Two lithium cells keep the encoders' count in a robot's fixed base, and this piece closes the opening through which they are changed and shows the machine's type data. The opening, 60 by 37 mm with 4 mm corners, lies in a flat cast side wall; from its centre, M2 holes are tapped 32 mm to each side and 18.5 mm above and below. Two battery clips, each 57 by 16.8 mm and 23 g with its cell, are carried on the inner face 17 mm apart and must pass through the opening; the hall is dry, and 1,000 pieces are needed a year.

The piece carries 46 g and keeps fingers out, so thin sheet is enough: 0.91 mm aluminium 5052-H32, laser cut and left flat. It does not rust where the paint is scratched at a screw.

The outline is 74 by 44 mm with 3 mm corners. That laps the opening by 7 mm at each end and 3.5 mm along the long sides, and leaves 2.3 mm of metal between each screw hole and the long edge. The four holes are 2.4 mm, which gives M2 screws 0.4 mm of play against the tapped pattern.

The inner face stays plain. The two clips together take 57 by 33.8 mm, so they pass the opening with about 1.5 mm to spare on each side. They are glued on, so no holes show on the front.

CAD program (FreeCAD, mm):

```python
"""Name plate."""

import FreeCAD as App
import Part
from FreeCAD import Vector

CLEAR = {2: 2.4, 3: 3.4, 4: 4.5, 5: 5.5, 6: 6.6, 8: 9}  # clearance holes
PLATE_L = 74
PLATE_H = 44
PLATE_T = 0.91
PLATE_SCREWS = [(u, v) for u in (-32, 32) for v in (-18.5, 18.5)]

plate = Part.makeBox(PLATE_L, PLATE_H, PLATE_T, Vector(-PLATE_L / 2, -PLATE_H / 2, 0))
corners = [
    e
    for e in plate.Edges
    if abs(e.Vertexes[0].Z - e.Vertexes[-1].Z) > PLATE_T / 2
]
plate = plate.makeFillet(3, corners)

screws = [Part.makeCylinder(CLEAR[2] / 2, PLATE_T + 2, Vector(u, v, -1)) for u, v in PLATE_SCREWS]
plate = plate.cut(screws)

result = plate
Part.show(result)
```
